- Upright of the guard rail on a work platform's basket, one on each side.
- Datum: the floor pan, on which it stands. The top rail's underside is 1,072 mm above.
- Rails of 30 mm square tube meet its front and rear faces, their middles 562 up. A toe board lies flat on its outer face up to 152.
- One of the two also holds a harness bar, whose foot lies on the rear face from 681 to 711 up, and a cross tube for a control box, on the front face from 852 to 912 up.
- Loads: 500 N sideways at the top rail's middle, 1,087 up, on this post alone; or half of a 3 kN harness pull, 628 up, which this post shares with its twin across the basket; the rear posts stand 995 mm behind and relieve them little.
- The floor pan has a drain hole under the post.
- Outdoors; 400 a year.

Bending at the foot decides the section. A push of 500 N × 1,087 mm is 544 N m. The harness share, 1,500 N × 628 mm, is 942 N m. A 30 × 30 × 2 mm square tube has a section modulus of about 1,815 mm³ with its rounded corners. It would see 299 MPa from the push, but 519 MPa from the harness, 46% over the 355 MPa at which S355 yields, and would bend for good. So the wall is 4 mm, with outer corners of 6 mm radius: the section modulus is about 2,840 mm³, and the stress 192 MPa from the push and 332 MPa from the harness. That rules out S235 and suits S355. Corners of 8 mm radius would bring the harness stress to 356 MPa, so the tube is ordered with 6 mm at most.

Square tube also gives the rails, toe board and harness foot flat faces to be welded to, and at 30 mm its faces run flush with the rails.

Both ends are sawn square at 1,072 mm, so the post stands between pan and top rail without any fitting. It has no holes: the open lower end drains through the pan, and the top rail closes the upper one.

The part in CadQuery (millimetres):

```python
"""Front post."""

import cadquery as cq

DECK_Z = 600
DECK_T = 2
PAN_T = 3
PAN_Z = DECK_Z - DECK_T - PAN_T  # underside of the floor pan, which the tread plate covers
RAIL = 30
FRONT_POST_WALL = 4  # a harness pull would bend a 2 mm wall for good
FRONT_POST_R = 6
RAIL_TOP = DECK_Z + 1100
POST_Z = PAN_Z + PAN_T


def tube_section(w, h, wall, r):
    return (
        cq.Sketch()
        .rect(w, h)
        .vertices()
        .fillet(r)
        .reset()
        .face(cq.Sketch().rect(w - 2 * wall, h - 2 * wall).vertices().fillet(r - wall), mode="s")
    )


FRONT_POST_L = RAIL_TOP - RAIL - POST_Z

result = (
    cq.Workplane("XY")
    .placeSketch(tube_section(RAIL, RAIL, FRONT_POST_WALL, FRONT_POST_R))
    .extrude(FRONT_POST_L)
)
```
